At the hips and ankles of a small walking robot, two joint axes cross at right angles, and this part links the servo of one to the bracket of the other. The servo has a 20 mm horn on each side, one driven and one idling, 47 mm over both faces, each with four holes for 2 mm screws on a 14 mm circle, at 45° to the link. Its case ends 10 mm past the axis, is 20 mm wide with 2.6 mm corners, and swings up to 90°; the next link's plates start 13.2 mm from the axis, in the plane of the horns' faces. The other bracket offers a flat web with four M2 threads on a 14 mm circle, square to the link, and four plain 2.3 mm holes between them. That web should lie as near the servo's axis as possible, 18 mm at most. The servo stalls at 0.73 N m. Yearly need: 12,000.

A U of 1 mm 5052 sheet forks over both horns, 47.2 mm inside so that it slips on. With 12,000 a year it is pierced and blanked in a die, then bent on the brake.

The reach follows from what turns inside. The case's corner sweeps a radius of 13.1 mm. Screw heads on the web take 1.6 mm and the web 1 mm, so with 0.3 mm to spare the web's outer face lies 16 mm from the axis.

At stall the web, 21 mm wide, is twisted between flange and screws: 3 × 730 / (21 × 1²) = 104 MPa, against shear yield at about 110. Sheet of 0.8 mm would give way.

The flanges end in a 10.5 mm radius, 2.7 mm clear of the next link's plates. Two pegs, half-sheared 0.5 mm out of the web, drop into two of the plain holes and set the brackets square before the four screws go in.

The model, in FreeCAD:

```python
"""Pitch bracket."""

import math
import FreeCAD as App
import Part
from FreeCAD import Vector

CROSS = 38  # roll axis to pitch axis, at hip and ankle
HORN_FACE = 23.5
CLEARANCE = 2.3
HORN_CIRCLE = 14
HORN_HOLES = [(sx * HORN_CIRCLE / math.sqrt(8), sy * HORN_CIRCLE / math.sqrt(8)) for sx in (-1, 1) for sy in (-1, 1)]
SHEET, BEND_R = 1, 1
BEND_OUT = BEND_R + SHEET
FORK_PLAY = 0.2  # a fork slips over its servo; one that is bent tight rides up the lead-ins and springs open
FORK = 2 * HORN_FACE + FORK_PLAY
FLANGE = HORN_FACE + SHEET
END_R = 10.5
HUB_HOLE, WEB_HOLE = 8.5, 6.8  # the flanges' holes pass the screw in the middle of each horn; the web's matches the hole in the other bracket's web
CROSS_SCREWS = [(0, s * HORN_CIRCLE / 2) for s in (-1, 1)] + [(s * HORN_CIRCLE / 2, 0) for s in (-1, 1)]  # through the webs at hip and ankle
PEG_D, PEG_H, PEGS = 2.2, 0.5, HORN_HOLES[::3]  # half-sheared from the pitch bracket, into two holes of the roll bracket
ROLL_REACH = 22  # axis to the back of the web
PITCH_REACH = CROSS - ROLL_REACH

CENTRE = [(0, 0)]


def line(a, b):
    return Part.LineSegment(a, b).toShape()


def pins_z(d, centres, z0, z1):
    """Cylinders along Z at centres (x, y)."""
    return [Part.makeCylinder(d / 2, z1 - z0, Vector(x, y, z0)) for x, y in centres]


def pins_x(d, centres, x0, x1):
    """Cylinders along X at centres (y, z)."""
    return [Part.makeCylinder(d / 2, x1 - x0, Vector(x0, y, z), Vector(1, 0, 0)) for y, z in centres]


def flange(edge, z):
    """A flange with a round end, from height z up."""
    a, b = Vector(edge, -END_R, z), Vector(edge, END_R, z)
    c, d = Vector(0, END_R, z), Vector(0, -END_R, z)
    end = Part.Arc(c, Vector(-END_R, 0, z), d).toShape()
    face = Part.Face(Part.Wire([line(a, b), line(b, c), end, line(d, a)]))
    return face.extrude(Vector(0, 0, SHEET))


def web(edge):
    """The web and its two bends, between the flanges' edges."""
    bend_z = FORK / 2 - BEND_R  # centre of the bends

    def point(x, z):
        return Vector(edge + x, -END_R, z)

    def bend(r, side):
        k = r * math.sqrt(0.5)
        return Part.Arc(point(0, side * (bend_z + r)), point(k, side * (bend_z + k)), point(r, side * bend_z)).toShape()

    profile = Part.Wire([
        bend(BEND_OUT, -1),
        line(point(BEND_OUT, -bend_z), point(BEND_OUT, bend_z)),
        bend(BEND_OUT, 1),
        line(point(0, bend_z + BEND_OUT), point(0, bend_z + BEND_R)),
        bend(BEND_R, 1),
        line(point(BEND_R, bend_z), point(BEND_R, -bend_z)),
        bend(BEND_R, -1),
        line(point(0, -bend_z - BEND_R), point(0, -bend_z - BEND_OUT)),
    ])
    return Part.Face(profile).extrude(Vector(0, 2 * END_R, 0))


def horn_fork(reach):
    """The U-bracket on a servo's two horns, with its web at x = reach."""
    edge = reach - BEND_OUT
    fork = web(edge).multiFuse([flange(edge, FORK / 2), flange(edge, -FORK / 2 - SHEET)]).removeSplitter()
    span = (-2 * FLANGE, 2 * FLANGE)
    return fork.cut(pins_z(HUB_HOLE, CENTRE, *span) + pins_z(CLEARANCE, HORN_HOLES, *span))


def make_pitch_bracket():
    inside = PITCH_REACH - SHEET
    bracket = horn_fork(PITCH_REACH)
    bracket = bracket.cut(pins_x(WEB_HOLE, CENTRE, inside, PITCH_REACH) + pins_x(CLEARANCE, CROSS_SCREWS, inside, PITCH_REACH))
    bracket = bracket.multiFuse(pins_x(PEG_D, PEGS, PITCH_REACH, PITCH_REACH + PEG_H))
    bracket = bracket.cut(pins_x(PEG_D, PEGS, inside, inside + PEG_H))
    return bracket.removeSplitter()


result = make_pitch_bracket()
Part.show(result)
```
